A small outdoor display shows four digits and five status lights through a diffuser. Each stroke has its own LED on the board below, and light must not spill into the next stroke.

- Datum: centre of the digit row.
- Board to diffuser: 13.8 mm.
- The diffuser has a locating rim, 59.4 × 30.3 mm inside, which reaches 17.8 mm from the datum on the side of the lights.
- Digits: pitch 14.5 mm; stroke centrelines form a 9 × 20 mm figure eight; strokes 2.4 mm wide, the flat ones 4.2 mm long and the upright ones 7.6 mm.
- Lights: 6 × 2.4 mm, pitch 11.6 mm, in a row 15 mm from the datum.
- 33 LEDs in all, one under each stroke and light.
- It is held only between board and diffuser, and goes in by hand.
- 20,000 a year.

Thirty-three separate light shafts in one block call for a moulding, with a core pin for every cell. White ABS throws the light back up the shaft instead of absorbing it.

The block fills the full 13.8 mm between board and diffuser, so no light passes over or under its walls, and it needs no fastening. Its 59.2 × 30.1 mm outline drops into the diffuser's rim with 0.1 mm a side.

Walls are 1.2 mm at the diffuser, which is what the spacing between neighbouring strokes leaves. The cells narrow by 0.6° toward the board, so the walls between them grow to about 1.5 mm there and the pins can draw out. The outer wall leans in with the cells and stays 1.2 mm thick. Each digit has seven cells: two tall ones on either side and three between them. The five lights have a row of wider cells of their own.

CAD program (build123d, mm):

```python
"""Light baffle. White walls between board and diffuser keep each LED's light to its own stroke.

The centre of the digit row lies at x = 0, y = -158.5, and the lights lie from it toward -y. The board's face is at z = 219.6, the diffuser's at z = 233.4.
"""

import math
from build123d import *

DRAFT = math.tan(math.radians(1.5))
RIB_DRAFT = math.tan(math.radians(0.6))
CONSOLE_TOP = 236.5
DIGIT_Y, DIGIT_PITCH, DIGIT_W, DIGIT_H, STROKE = -158.5, 14.5, 9, 20, 2.4
LIGHTS = ("white", "white", "green", "white", "red")
LIGHT_Y = -173.5
DIFFUSER_T, CELL_WALL = 1.1, 1.2
DISPLAY_Z = 218
PCB = 1.6


def rect(x0, x1, y0, y1, r=0):
    return ((x0, y0, r), (x1, y0, r), (x1, y1, r), (x0, y1, r))


def outline(corners, z=0, inset=0):
    """The wire through corners (x, y, radius), anticlockwise, at height z and moved in by inset."""
    points, turns = [Vector(x, y, z) for x, y, _ in corners], []
    for k, (point, (_, _, r)) in enumerate(zip(points, corners)):
        a, b = (point - points[k - 1]).normalized(), (points[(k + 1) % len(points)] - point).normalized()
        left, bend = Vector(-a.Y - b.Y, a.X + b.X, 0), math.atan2(a.cross(b).Z, a.dot(b))
        point = point + left * (inset / (1 + a.dot(b)))
        r = r and max(r - math.copysign(1, bend) * inset, 0.3)
        run, rise = r * abs(math.tan(bend / 2)), r * (1 / math.cos(bend / 2) - 1)
        turns.append((point - a * run, point + (b - a).normalized() * rise, point + b * run, r))
    edges = []
    for k, (start, middle, end, r) in enumerate(turns):
        edges += [Edge.make_three_point_arc(start, middle, end)] if r else []
        edges.append(Edge.make_line(end, turns[(k + 1) % len(turns)][0]))
    return Wire(edges)


def block(corners, *levels, on=Plane.XY):
    """An outline drawn through levels: heights, or (height, inset) where it has draft."""
    levels = [level if isinstance(level, tuple) else (level, 0) for level in levels]
    return on.location * Solid.make_loft([outline(corners, z, inset) for z, inset in levels], ruled=True)


def drafted(corners, root, tip, slope=DRAFT, on=Plane.XY):
    """An outline drawn from root to tip, which narrows on the way."""
    return block(corners, root, (tip, abs(tip - root) * slope), on=on)


LIGHT_PITCH = 4 * DIGIT_PITCH / len(LIGHTS)
DIGITS, LIGHT_XS = [(k - 1.5) * DIGIT_PITCH for k in range(4)], [(k - (len(LIGHTS) - 1) / 2) * LIGHT_PITCH for k in range(len(LIGHTS))]


def light_cells():
    """The outlines of the rooms under the strokes and lights, one for each LED."""
    t, inner, outer, quarter, end = CELL_WALL / 2, (DIGIT_W - STROKE) / 2, (DIGIT_PITCH - CELL_WALL) / 2, DIGIT_H / 4, (DIGIT_H + STROKE) / 2
    digit = [(*xs, *ys) for xs in ((-outer, -inner), (inner, outer)) for ys in ((-end, -t), (t, end))]
    digit += [(2 * t - inner, inner - 2 * t, *ys) for ys in ((-end, -quarter - t), (t - quarter, quarter - t), (quarter + t, end))]
    return ([rect(x + x0, x + x1, DIGIT_Y + y0, DIGIT_Y + y1) for x in DIGITS for x0, x1, y0, y1 in digit]
            + [rect(x + t - LIGHT_PITCH / 2, x - t + LIGHT_PITCH / 2, LIGHT_Y - 1.5, DIGIT_Y - end - 2 * t) for x in LIGHT_XS])


def baffle_outline():
    half = 2 * DIGIT_PITCH + CELL_WALL / 2
    return rect(-half, half, LIGHT_Y - 1.5 - CELL_WALL, DIGIT_Y + (DIGIT_H + STROKE) / 2 + CELL_WALL, 0.8)


top, foot = CONSOLE_TOP - 2 - DIFFUSER_T, DISPLAY_Z + PCB
with BuildPart() as baffle:
    add(drafted(baffle_outline(), top, foot, RIB_DRAFT))
    add([drafted(cell, top, foot, RIB_DRAFT) for cell in light_cells()], mode=Mode.SUBTRACT)

result = baffle.part
```
